- A one-way valve at the tail of a pool robot: shut while the pump sucks, open when the robot is lifted out and its water must run off.
- Datum: midway between two pegs on the rear strip, which stand 80 mm apart and measure 7.6 mm where the valve sits.
- Openings in the bulkhead: eight, each 12 mm wide, 5 mm apart, from 12 to 34 mm above the datum. The outermost edges lie at ±65.5 mm.
- A straight rib clamps the valve along the line of the pegs and leaves a gap of 1.3 mm.
- Suction up to 5 kPa pulls it against the openings. Behind it there is room to swing by 15°.
- Chlorinated water up to 30 °C.
- 40,000 a year.

A flat sheet that bends at its clamped line needs no hinge, so I cut it from 1.5 mm EPDM, which stands chlorinated water. Everything is in one plane, and a steel-rule die makes it in one stroke.

It measures 142 x 48 mm and covers the openings by 5 mm at the top and 5.5 mm at the sides. At 5 kPa the rubber over a 12 mm opening sags by only about 0.2 mm (0.005 x 12⁴ / (32 x 5 x 1.5³), with a modulus of 5 MPa), so it isn't drawn through.

The 1.3 mm gap squeezes the sheet by 0.2 mm. Its two holes are 7.3 mm wide and stretch over the 7.6 mm pegs, which holds it during assembly. Below the holes about 5 mm of sheet remains, so they don't tear out. The corners have a 3 mm radius.

The model, in CadQuery:

```python
"""Drain flap."""

import cadquery as cq

FLAP_T = 1.5
DRAIN_PEG_HOLE = 7.3  # stretched over the strip's pegs
STRIP_PEG = (40, 30)
DRAIN_WINDOWS = (8, 12, 42, 64)  # count, width, lower and upper edge; too narrow to suck the flap through


def drain_flap_outline():
    """Seen from behind, with the origin between its two holes."""
    bottom, top = -9, DRAIN_WINDOWS[3] + 5 - STRIP_PEG[1]
    return (
        cq.Sketch()
        .push([(0, (bottom + top) / 2)])
        .rect(2 * 71, top - bottom)
        .reset()
        .vertices()
        .fillet(3)
    )


flap = (
    cq.Workplane("XY")
    .placeSketch(drain_flap_outline())
    .extrude(FLAP_T)
    .pushPoints([(-STRIP_PEG[0], 0), (STRIP_PEG[0], 0)])
    .circle(DRAIN_PEG_HOLE / 2)
    .cutThruAll()
)

result = flap
```
